The rear half of a drone's 75 g battery rests on the upper deck's spine and must not slide or rub on screw heads. Design what lies between. Datum: craft centre on the deck; y rearward.

- Screw heads 4 mm across and 1 mm high stand at (±10.5, 51), (0, 18) and (0, 33.4).
- The deck has windows along the spine, from y 23 to 33 and 36 to 47, up to 7.6 mm each side; they should stay mostly open.
- Rotor openings of 26.5 mm radius, centred at (±34.8, 32.3), border the spine and must not be narrowed.
- The deck ends at about y 55 in the middle, where the battery plug stands.
- The strap pulls down with up to 80 N in all; the battery sees 4 g.
- Indoor use, dry. It must be renewable without tools.
- 1,200 a year.

Grip and a little give point to rubber. The pad is cut by a plotter's knife from self-adhesive CR sheet, which needs no die for 1,200 a year and sticks on by hand. It must not be laser-cut: CR is about 40% chlorine, and gives off toxic, corrosive hydrogen chloride where it burns.

The sheet is 1.5 mm thick, so it stands 0.5 mm above the 1 mm screw heads before the strap squeezes it. Two 4.2 mm holes clear the rear heads. The front edge is notched on a 2.5 mm radius round the head at y 18, and the head at y 33.4 stands inside the pad's own opening.

That opening runs from y 23 to 48.4 and follows the deck's windows, narrowing to about 5.7 mm between them. What remains is a closed frame, so the pad stays in one piece when peeled. Its long sides follow the rotor openings at 26.6 mm radius, 0.1 mm back from the edge. The corners are rounded at 0.6 mm, as sharp ones would start to peel. The two where the notch meets the front edge are still drawn sharp, at about 120°, and must be given the same 0.6 mm before the sheet is cut.

The model, in OpenSCAD:

```openscad
// Battery pad.

$fn = 96;

MOTOR_X = 34.8;
MOTOR_Y = 32.3;
DUCT_R = 26.5;
TAIL_X = 10.5;
TAIL_Y = 51.0;
STACK = 25.5;
PAD_T = 1.5;
PAD_HOLE_D = 4.2;
TAIL_POSTS = [[TAIL_X, TAIL_Y], [-TAIL_X, TAIL_Y]];

CORNER_R = 0.6;
eps = 0.01;

edge = DUCT_R + 0.1;

function polar(r, angle, about = [0, 0]) = about + r * [cos(angle), sin(angle)];

// A point at radius r from the left rotor, front (sy -1) or rear (sy 1).
function ring(r, angle, sy) = polar(r, angle, [MOTOR_X, sy * MOTOR_Y]);

// A face through the points of its right half and their mirror images.
module outline(half) {
    polygon(concat(
        half,
        [for (i = [len(half) - 1 : -1 : 0]) [-half[i].x, half[i].y]]
    ));
}

// Rounds the outer and inner corners of a 2D shape.
module round_corners(r) {
    offset(r = -r) offset(delta = r)
        offset(r = r) offset(delta = -r)
            children();
}

module plan() {
    difference() {
        round_corners(CORNER_R)
            outline(concat(
                [[6.5, 19.3]],
                [for (a = [200 : -1 : 139]) ring(edge, a, 1)],
                [[14.7, 52.2], [13.2, 54.4], [10.5, 55.1]]
            ));
        round_corners(CORNER_R)
            outline([
                [6.8, 23], [5.8, 32.8], [2.2, 35.7],
                [6, 36.8], [8.3, 45], [6.4, 48.4]
            ]);
    }
}

difference() {
    linear_extrude(PAD_T) plan();

    for (p = TAIL_POSTS)
        translate([p.x, p.y, -eps])
            cylinder(d = PAD_HOLE_D, h = PAD_T + 2 * eps);

    translate([0, STACK / sqrt(2), -eps])
        cylinder(r = PAD_HOLE_D / 2 + 0.4, h = PAD_T + 2 * eps);
}
```
